A robot's tilting head hangs in a fork. One side runs on its gearbox; this part carries the other side. Depths are inward from the outer face of the fork's cheek.

- Cheek: 36 mm thick, 70 mm bore, faced 124 mm across, six M8 threads on a 98 mm circle.
- In the head: shaft seal 70 × 85 × 7 mm, from 40 to 47; taper roller bearing with a 60 mm bore, from 48 to 65; then a 58.6 mm bore that ends at 72.5.
- The head is already in the fork when this part is fitted.
- A motor's leads pass through the middle, with plugs up to 26 mm across, and twist by ±130°.
- Bearing play is set here, by a shim of about 0.5 mm on the cheek's face.
- Load: 12 kN across the axis at the bearing, at worst.
- 1,000 a year.

The head has to be in place first, so the shaft slides in from outside and is held by a flange. Its diameters fall inward: 69.96 mm through the cheek and the seal, 60.02 in the bearing, and a 58 mm nose. The nose runs 0.3 mm clear in the last bore and keeps the grease in.

The flange is 118 mm across and 8 mm thick, with six 9 mm holes. It lands on the shim, so the shim's thickness decides how hard the shoulder presses the bearing.

Strength hardly matters. At the cheek 12 kN × 20.5 mm gives 246 Nm, about 9 MPa even with a 48 mm bore. I can therefore open the middle for the plugs, one after the other, and flare it to 68 mm outside to ease the twisting leads' way out. Plainly cut, the bore would have a square edge at its inner end and one of 121° at the flare's rim, and they could chafe the leads. I round both to 2 mm, which widens the mouth from 68 mm to 70, and smooth the flare's foot, a corner of 149°, with a radius of 20 mm.

It is turned from 42CrMo4 bar, drilled, and ground where bearing and seal run.

The part in CadQuery (millimetres):

```python
"""Support shaft. z = 0 is the outer face of the fork's cheek and z points outward, so depths into the fork are negative."""

import cadquery as cq

LEAD_IN = 0.8
PLAY = 0.04  # of a pilot in its bore, off the shaft
SNUG = 0.02  # press fit of an inner ring, on the shaft
SHIM = 0.5  # as drawn; the fitter picks 0.2 to 0.8 for the bearings' preload
CLEARANCE = {8: 9}

SUPPORT_BEARING = (60, 85, 17)  # taper roller bearing 32912: bore, outside, width
SUPPORT_SEAL = (70, 85, 7)
WRIST_LEFT = 140
TILT_SIDE = 100

SUPPORT_CIRCLE = 98
SUPPORT_NOSE = 58  # runs in a gap seal that keeps the grease in the bearing
SUPPORT_DEPTH = SUPPORT_SEAL[2] + 1 + SUPPORT_BEARING[2]

SUPPORT_END = TILT_SIDE - SUPPORT_DEPTH - WRIST_LEFT
SUPPORT_FLANGE, SUPPORT_TOP = 118, SHIM + 8

nose_r = SUPPORT_NOSE / 2
seat_r = (SUPPORT_BEARING[0] + SNUG) / 2
pilot_r = (SUPPORT_SEAL[0] - PLAY) / 2
flange_r = SUPPORT_FLANGE / 2
low = SUPPORT_END - 7
seat_low = SUPPORT_END + 1
seat_high = SUPPORT_END + SUPPORT_BEARING[2]
seat_lead = (seat_r - nose_r) / 2.5  # the step is too low for a full lead-in

SUPPORT_SHAFT = [
    (nose_r - LEAD_IN, low),
    (nose_r, low + LEAD_IN),
    (nose_r, seat_low),
    (seat_r - seat_lead, seat_low),
    (seat_r, seat_low + seat_lead),
    (seat_r, seat_high),
    (pilot_r - LEAD_IN, seat_high),
    (pilot_r, seat_high + LEAD_IN),
    (pilot_r, SHIM),
    (flange_r - LEAD_IN, SHIM),
    (flange_r, SHIM + LEAD_IN),
    (flange_r, SUPPORT_TOP - LEAD_IN),
    (flange_r - LEAD_IN, SUPPORT_TOP),
    (34, SUPPORT_TOP),
    (24, -8),
    (24, low),
]

shaft = cq.Workplane("XZ").polyline(SUPPORT_SHAFT).close().revolve(360, (0, 0, 0), (0, 1, 0))

# the bore is rounded wherever the twisting leads could chafe
shaft = (
    shaft.edges("%CIRCLE")
    .edges(cq.selectors.BoxSelector((-1, -1, -9), (1, 1, -7)))
    .fillet(20)
    .faces("<Z")
    .edges(cq.selectors.RadiusNthSelector(0))
    .fillet(2)
    .faces(">Z")
    .edges(cq.selectors.RadiusNthSelector(0))
    .fillet(2)
)

# flange screws
result = (
    shaft.faces(">Z")
    .workplane(origin=(0, 0, 0))
    .polarArray(SUPPORT_CIRCLE / 2, 30, 360, 6)
    .hole(CLEARANCE[8])
)
```
